This compound gear drives the output wheel of an indoor toy gearbox and runs loose on a fixed 2 mm steel pin, 12 mm from the output axis. Measured from the motor's axis, which passes below, its driver, which turns loose on the output axis, has 21 unshifted module 0.5 teeth up to 4.4 mm, while the output wheel has 37 teeth, shifted by −0.3, between 4.7 and 7.2 mm; a 4 mm hub carries the gear at 2.8 mm, a 4 mm boss stops it at 7.3 mm, and the motor's pinion turns underneath with its teeth reaching 2.6 mm. Torque reaches 34 mN m when the motor stalls with well-greased teeth, and the yearly need is 500,000.

Centres of 12 mm at module 0.5 fix the tooth sums at 48, so the gear has 27 teeth toward its driver and 11 toward the output wheel.

The small pinion carries the highest tooth load: 34 mN m on a 2.75 mm radius is 12.4 N. Over a 2.5 mm face at module 0.5, with a form factor of about 0.3, that is 33 MPa, half of acetal's yield. A shift of +0.3 thickens its roots and matches the output wheel.

The 27-tooth wheel is 1.5 mm thick and starts at 2.9 mm, which clears the motor pinion by 0.3 mm. The pinion rises from it to 7.2 mm, just under the boss. The 2.08 mm bore runs directly on steel. The gear is injection moulded in one piece, with three gates in dimples under the wheel, outside the hub's thrust face.

CAD program (FreeCAD, mm):

```python
"""Third gear. Lies above the motor pinion and drives the output gear; loose on the pin."""

import math
import FreeCAD as App
import Part
from FreeCAD import Vector

SMALL_LEAD_IN = 0.2
MODULE = 0.5
PRESSURE_ANGLE = 20
BACKLASH = 0.08
SHIFT = 0.3
PINION_TEETH = 11
THIRD_TEETH = 27
PIN_PLAY = 0.08
END_PLAY = 0.1  # at each thrust face
PIN_D = 2
CROWN_TOP = 2.8
THIRD_FOOT, THIRD_FACE, THIRD_TOP = CROWN_TOP + END_PLAY, 1.5, 7.2
GATES, DIMPLE_D, DIMPLE_DEPTH, DIMPLE_DRAFT = 3, 2, 0.3, 30  # pin gates lie in dimples under each wheel, outside its thrust face
THIRD_GATE_R = 3.3


def tan(degrees):
    return math.tan(math.radians(degrees))


def polar(radius, angle, z=0):
    return Vector(radius * math.cos(angle), radius * math.sin(angle), z)


def bore(diameter, foot, top, lead):
    """The room of a hole on the z axis: it has its diameter at top, and widens toward a lead-in at foot."""
    r = diameter / 2
    mouth = Part.makeCone(r + lead, r, lead, Vector(0, 0, foot))
    room = Part.makeCylinder(r, top - foot - lead, Vector(0, 0, foot + lead))
    return room.fuse(mouth).removeSplitter()


def spur_outline(teeth, foot, shift=0):
    """Involute teeth with round roots, the first one on +x."""
    alpha, pitch_r = math.radians(PRESSURE_ANGLE), MODULE * teeth / 2
    base_r, root_r = pitch_r * math.cos(alpha), pitch_r - MODULE * (1.25 - shift)
    tip_r = pitch_r + MODULE * (1 + shift)
    start_r = max(base_r, root_r + 0.3 * MODULE)
    thickness = MODULE * (math.pi / 2 + 2 * shift * math.tan(alpha)) - BACKLASH / 2

    def half_angle(r):
        roll = math.acos(min(base_r / r, 1))
        return thickness / (2 * pitch_r) + math.tan(alpha) - alpha - math.tan(roll) + roll

    radii, pitch = [start_r + (tip_r - start_r) * f for f in (0, 0.45, 1)], 2 * math.pi / teeth
    edges = []
    for middle in (k * pitch for k in range(teeth)):
        rising = [polar(r, middle - half_angle(r), foot) for r in radii]
        falling = [polar(r, middle + half_angle(r), foot) for r in reversed(radii)]
        next_start = polar(start_r, middle + pitch - half_angle(start_r), foot)
        edges += [
            Part.Arc(*rising).toShape(),
            Part.Arc(rising[-1], polar(tip_r, middle, foot), falling[0]).toShape(),
            Part.Arc(*falling).toShape(),
            Part.Arc(falling[-1], polar(root_r, middle + pitch / 2, foot), next_start).toShape(),
        ]
    return Part.Face(Part.Wire(edges))


def spur(teeth, foot, top, shift=0):
    return spur_outline(teeth, foot, shift).extrude(Vector(0, 0, top - foot))


def gate_dimples(radius, face):
    """The room of a ring of dimples in a wheel's underside, which take the scars of its gates."""
    r = DIMPLE_D / 2
    return Part.makeCompound([
        Part.makeCone(r, r - DIMPLE_DEPTH * tan(DIMPLE_DRAFT), DIMPLE_DEPTH, polar(radius, 2 * math.pi * k / GATES, face))
        for k in range(GATES)
    ])


gear = spur(THIRD_TEETH, THIRD_FOOT, THIRD_FOOT + THIRD_FACE)
gear = gear.fuse(spur(PINION_TEETH, THIRD_FOOT + THIRD_FACE, THIRD_TOP, SHIFT)).removeSplitter()
gear = gear.cut(bore(PIN_D + PIN_PLAY, THIRD_FOOT, THIRD_TOP, SMALL_LEAD_IN))
gear = gear.cut(gate_dimples(THIRD_GATE_R, THIRD_FOOT))

result = gear
Part.show(result)
```
